In a robot's balancing cylinder a rod is pulled forward against three nested springs. This part joins rod and springs. The datum is the outer spring's rear seat.

- Springs, outside diameter and wire: 194 x 21, 148 x 18, 106 x 13 mm. Each inner one is seated 3 mm further forward. Together up to 29 kN.
- Cylinder bore 200 mm, stroke 216 mm. Guide tape 12 x 1.5 mm is to run in it; steel must not touch steel.
- Rod: 40 mm, with a shoulder 32 mm forward of the datum and an M20 tail 51 mm long behind it, for a standard nut.
- A plastic sleeve, 78 mm outside, stands level with that shoulder. It has two M6 threads on a 62 mm circle, and two 6 mm air ways a quarter turn from them.
- Behind the datum there is 21 mm of room.
- Air must pass from one side to the other. 300 a year.

Everything here is round about one axis, so the piston is turned from C45 and oiled.

The front is a stair. Steps of 151, 111 and 79 mm fit inside the three springs with 0.5 mm to spare on each side, and each seat lies 3 mm ahead of the last. The 79 mm nose runs on to 32 mm and carries the sleeve and the rod's shoulder.

The rim is 20 mm thick and 198.4 mm across. A groove 12 mm wide holds the guide tape, which stands out to 199.85 mm, so only the tape runs on the bore.

With 21 mm of room behind, the nut can't stand out. It sinks into a 46 mm recess and bears on 30 mm of steel. The M20 tail sees 29 kN / 245 mm² = 118 MPa.

Two 6 mm holes pass the air. Two 6.6 mm holes with sunk heads take the sleeve's M6 screws.

CAD program (CadQuery, mm):

```python
"""Piston."""

import cadquery as cq

CLEARANCE = {3: 3.4, 4: 4.5, 5: 5.5, 6: 6.6, 8: 9, 10: 11, 12: 13.5, 16: 17.5}
COUNTERBORE = {4: 8, 5: 10, 6: 11, 8: 15, 10: 18, 12: 20, 16: 26}

SHELL_BORE = 200
SPRING_STEP = 3  # each spring sits a step further forward than the one round it, and is centred by it
SPRINGS = {"Outer spring": (194, 21, 12, 780, "right"), "Middle spring": (148, 18, 15.4, 675, "left"), "Inner spring": (106, 13, 21.5, 700, "right")}
SPRING_GUIDE_PCD = 62
PISTON_THICK, PISTON_NOSE = 20, 32
SPRING_GUIDE_SCREW, SPRING_GUIDE_GRIP = 6, 34
ROD_THREAD = 20
BAND = 12
BAND_ROOT = 196.85
SPRING_PILOTS = [outside - 2 * wire - 1 for outside, wire, *_ in SPRINGS.values()]
PISTON_D, NUT_ROOM, NUT_SEAT = SHELL_BORE - 1.6, 46, 2
PISTON_BORE, BAND_END, PISTON_VENT = ROD_THREAD + 0.1, -(PISTON_THICK + BAND) / 2, 6
EDGE = 0.5

outer, middle, inner = [d / 2 for d in SPRING_PILOTS]
PISTON_SIDE = [
    (inner - 1, PISTON_NOSE),
    (inner, PISTON_NOSE - 1),
    (inner, 2 * SPRING_STEP),
    (middle, 2 * SPRING_STEP),
    (middle, SPRING_STEP),
    (outer, SPRING_STEP),
    (outer, 0),
    (PISTON_D / 2 - EDGE, 0),
    (PISTON_D / 2, -EDGE),
    (PISTON_D / 2, -PISTON_THICK + EDGE),
    (PISTON_D / 2 - EDGE, -PISTON_THICK),
]
PISTON_INSIDE = [(NUT_ROOM / 2, -PISTON_THICK), (NUT_ROOM / 2, NUT_SEAT), (PISTON_BORE / 2, NUT_SEAT), (PISTON_BORE / 2, PISTON_NOSE)]

band_groove = (
    cq.Workplane("XY", origin=(0, 0, BAND_END))
    .circle(SHELL_BORE / 2)
    .circle(BAND_ROOT / 2)
    .extrude(BAND)
)

piston = (
    cq.Workplane("XZ")
    .polyline([*PISTON_SIDE, *PISTON_INSIDE])
    .close()
    .revolve(360, (0, 0, 0), (0, 1, 0))
    .cut(band_groove)
)

# vents
piston = (
    piston.faces(">Z")
    .workplane(origin=(0, 0, 0))
    .pushPoints([(SPRING_GUIDE_PCD / 2, 0), (-SPRING_GUIDE_PCD / 2, 0)])
    .hole(PISTON_VENT)
)

# spring guide screws, with their heads sunk in the back
piston = (
    piston.faces("<Z")
    .workplane(origin=(0, 0, 0))
    .pushPoints([(0, SPRING_GUIDE_PCD / 2), (0, -SPRING_GUIDE_PCD / 2)])
    .cboreHole(
        CLEARANCE[SPRING_GUIDE_SCREW],
        COUNTERBORE[SPRING_GUIDE_SCREW],
        PISTON_NOSE + PISTON_THICK - SPRING_GUIDE_GRIP,
    )
)

result = piston
```
